Shaft for a servo motor, 12,000 a year. Stations count rearward from the mounting face.

- Belt pulley: 14 k6 from -30 to 0, key 5 x 5 x 20, M5 centre thread.
- Lip seal for 17 mm: from 1.5 to 8.5, at 6,000 rpm.
- Front bearing, 17 x 12: from 13, pushed on from the front.
- Rotor core, bore 20 H7: from 45 to 125, with a 4 mm ring at each end, all pressed on from the rear. The fit alone must carry the torque.
- Brake hub, bore 15: from 159 to 181.5, key 5 x 5 x 12.
- Rear bearing, 12 x 10: from 182, with a 0.5 mm shim between it and the brake hub, and a spacer ring, bore 12.1, from 192 to 198.
- Resolver, bore 10: from 198 to 214, held by an M8 x 1 nut 6.8 high, which clamps everything back to the brake hub.

The belt pulls with 450 N at -15, and the torque peaks at 11 N m. Pressing the core on may take 60 kN.

The belt bends the shaft most at the front bearing's middle, 34 mm from the pull: 15,300 N mm on 17 mm gives 32 MPa. On the 11 mm left below the keyway, 11 N m adds a shear of about 42 MPa. C45 bar carries that, and can be hardened for the seal.

A 23 mm collar from 25 to 41 is the stop for both sides. Its front face rests on the anvil when the core is pressed on: 60 kN on 153 mm² is 390 MPa, near C45's yield, and is to be tested. Behind it the seats step down, so every part slides freely to its own.

The core's seat is 20.04 h5. In an H7 bore that is 0.01 to 0.04 tight, far more than 11 N m needs, so there is no keyway under the core.

The seal's track is 16.95 mm, a little under the bearing's seat, so the bearing passes without scoring it. The shaft is turned, the keyways milled, the track hardened and the seats ground between centres.

The model, in CadQuery:

```python
"""Shaft."""

import math
import cadquery as cq

SHEET, SHEETS, STACK_Z = 0.5, 160, 45
STACK_L = SHEET * SHEETS
STACK_END = STACK_Z + STACK_L
CORE_BORE = 20
CORE_PRESS = 0.04
BALANCE_T = 4
FRONT_BEARING, FRONT_BEARING_Z = (17, 40, 12), 13  # 6203, takes the belt's pull; its outer ring floats in the housing against a spring washer
REAR_BEARING, REAR_BEARING_Z = (12, 32, 10), 182  # 6201, locates the shaft between brake and resolver, so that heat leaves their gaps alone
COLLAR_Z = FRONT_BEARING_Z + FRONT_BEARING[2]
JOURNAL_FIT = 0.01
SEAL = (17, 30, 7)
TRACK_D = SEAL[0] - 0.05  # within the seal's h11; the front bearing slips over it without scoring it
SHAFT_D, SHAFT_L, SHAFT_TAP, COLLAR_D, TAIL_Z = 14, 30, (5, 12.5, 17), 23, 222.5
KEY_W, KEYWAY_W, KEY_DEPTH, KEY_L, BRAKE_KEY_L = 5, 4.97, 3, 20, 12  # keyways P9
HUB_BORE = 15
HUB_Z = 159
SHIM_T = 0.5  # DIN 988, picked in steps of 0.05
HUB_END = REAR_BEARING_Z - SHIM_T
RESOLVER_BORE = 10
RESOLVER_Z = 198
RESOLVER_L = 16
RESOLVER_END = RESOLVER_Z + RESOLVER_L
TAIL_THREAD = (8, 1)
PITCH = {3: 0.5, 4: 0.7, 5: 0.8}


def slope(degrees):
    return math.tan(math.radians(degrees))


def turned(profile):
    """A body of revolution about Z through corners (radius, z)."""
    return cq.Workplane("XZ").polyline(profile).close().revolve(360, (0, 0, 0), (0, 1, 0))


def tapped(thread, depth, drilled):
    """A blind tapped hole from z = 0 down, ending in the drill's point."""
    core = (thread - PITCH[thread]) / 2
    return turned([(0, 0), (thread / 2, 0), (thread / 2, -depth), (core, -depth), (core, -drilled), (0, -drilled - core * slope(31))])


def tube(bore, outside, start, end):
    return turned([(bore / 2, start), (outside / 2, start), (outside / 2, end), (bore / 2, end)])


def shaft_steps():
    """The shaft's outline as (radius, z), from each end up to the collar."""
    end, track, journal, collar = (SHAFT_D + JOURNAL_FIT) / 2, TRACK_D / 2, (FRONT_BEARING[0] + JOURNAL_FIT) / 2, COLLAR_D / 2
    front = [(end - 0.8, -SHAFT_L), (end, 0.8 - SHAFT_L), (end, 0), (SEAL[0] / 2 - 0.2, 0), (track, 0.6), (track, FRONT_BEARING_Z), (journal, FRONT_BEARING_Z), (journal, COLLAR_Z),
             (collar - 0.5, COLLAR_Z), (collar, COLLAR_Z + 0.5)]
    seats = [(TAIL_THREAD[0], TAIL_Z, 0.8), (RESOLVER_BORE - 0.02, RESOLVER_END - 2, 0.3), (REAR_BEARING[0] + JOURNAL_FIT, RESOLVER_Z - 1, 0.5), (HUB_BORE - 0.02, HUB_END - 1, 0.5),
             (CORE_BORE - 0.4, HUB_Z, 0.5)]
    rear = []
    for (diameter, z, lead), stop in zip(seats, [seat[1] for seat in seats[1:]] + [STACK_END + BALANCE_T + 2]):
        rear += [(diameter / 2 - lead, z), (diameter / 2, z - lead), (diameter / 2, stop)]
    core = (CORE_BORE + CORE_PRESS) / 2
    return front, rear + [(core, STACK_END + BALANCE_T + 1), (core, STACK_Z - BALANCE_T), (collar, STACK_Z - BALANCE_T)]


THREAD_RELIEF = (6.5, RESOLVER_END - 2, 2)  # diameter, start, width
KEYWAYS = [(SHAFT_D, -SHAFT_L / 2, KEY_L), (HUB_BORE, (HUB_Z + HUB_END) / 2, BRAKE_KEY_L)]  # shaft, middle, length

(front, rear), (relief, start, width) = shaft_steps(), THREAD_RELIEF
shaft = turned([(0, -SHAFT_L), *front, *reversed(rear), (1.5, TAIL_Z), (0, TAIL_Z - 1.5 / slope(30))])
shaft = shaft.cut(tube(relief, COLLAR_D, start, start + width))
for diameter, z, length in KEYWAYS:
    keyway = cq.Workplane("XZ", origin=(0, diameter / 2 - KEY_DEPTH, z)).slot2D(length, KEYWAY_W, 90).extrude(-KEY_W)
    shaft = shaft.cut(keyway)
shaft = shaft.cut(tapped(*SHAFT_TAP).rotate((0, 0, 0), (1, 0, 0), 180).translate((0, 0, -SHAFT_L)))
shaft = shaft.cut(turned([(0, -SHAFT_L), (3.5, -SHAFT_L), (0, 3.5 / slope(30) - SHAFT_L)]))

result = shaft
```
